A cabinet door made as a shallow pan of 1.5 mm stainless 304 twists when someone shoves its free edge, because a stay holds it only at the bottom; 50 N at 425 mm from the hinge axis makes 21 Nm, which this part must carry up the door, besides holding its two hinges. From the skin's inner face, the door's centre line and the floor, the hinge wings bear 16 mm behind the skin and take M5 screws 168 to the side, at heights 150, 170, 614 and 634. A window ends 122 to the side and the hinge bodies begin at 190, the door's flanges have their inner faces at heights 78.5 and 705.5, and 40 doors a year are built for indoor use.

Twist is best taken by a closed section, and the door's skin can supply its fourth side. The part is therefore a channel with its legs welded to the skin. It is laser-cut and folded from 1.5 mm stainless 304, the same as the door, and passivated.

The channel is 40 mm wide and 16 high, so its web lies where the hinge wings bear. The box encloses 38.5 × 16 = 616 mm². If it took the whole shove alone, the shear would be 21,250 / (2 × 616 × 1.5) = 11.5 MPa. The same strips without the closing welds would be over a hundred times softer in twist.

It is 594 mm long, which spans both hinges and leaves 16.5 mm to each door flange. Its edge stays 2 mm from the hinge bodies.

Four 6.4 mm holes in the web take M5 press nuts. They go in before welding, while the inside is still open.

The part in CadQuery (millimetres):

```python
"""Door stiffener. A channel whose legs are welded to the door: the box that they close keeps the door from twisting.

x = 0 is its edge beside the hinges, 188 to the side of the door's centre line; y = 0 is the skin's inner face and z = 0 the floor."""

import cadquery as cq

SHEET = 1.5
DOOR_LOW = 77
DOOR_TOP = 707
HINGE_X = 208
HINGE_ZS = (160, 624)
WING_HOLES = [(-40, -10), (-40, 10)]
STIFFENER_X, STIFFENER_W, STIFFENER_H, STIFFENER_ZS = 188, 40, 16, (DOOR_LOW + 18, DOOR_TOP - 18)
CLINCH = {4: (7.9, 5.4, 2), 5: (8.7, 6.4, 2)}


def bent_block(width, height, radius):
    """Block along the stiffener, with its two long edges at the back rounded."""
    return (
        cq.Workplane("XY", origin=(-STIFFENER_W / 2, 0, STIFFENER_ZS[0]))
        .box(width, height, STIFFENER_ZS[1] - STIFFENER_ZS[0], centered=(True, False, False))
        .edges("|Z and >Y")
        .fillet(radius)
    )


holes = (
    cq.Workplane("XZ", origin=(0, STIFFENER_H, 0))
    .pushPoints([(HINGE_X - STIFFENER_X + x, z + dz) for z in HINGE_ZS for x, dz in WING_HOLES])
    .circle(CLINCH[5][1] / 2)
    .extrude(SHEET)
)

stiffener = (
    bent_block(STIFFENER_W, STIFFENER_H, 2 * SHEET)
    .cut(bent_block(STIFFENER_W - 2 * SHEET, STIFFENER_H - SHEET, SHEET))
    .cut(holes)
)

result = stiffener
```
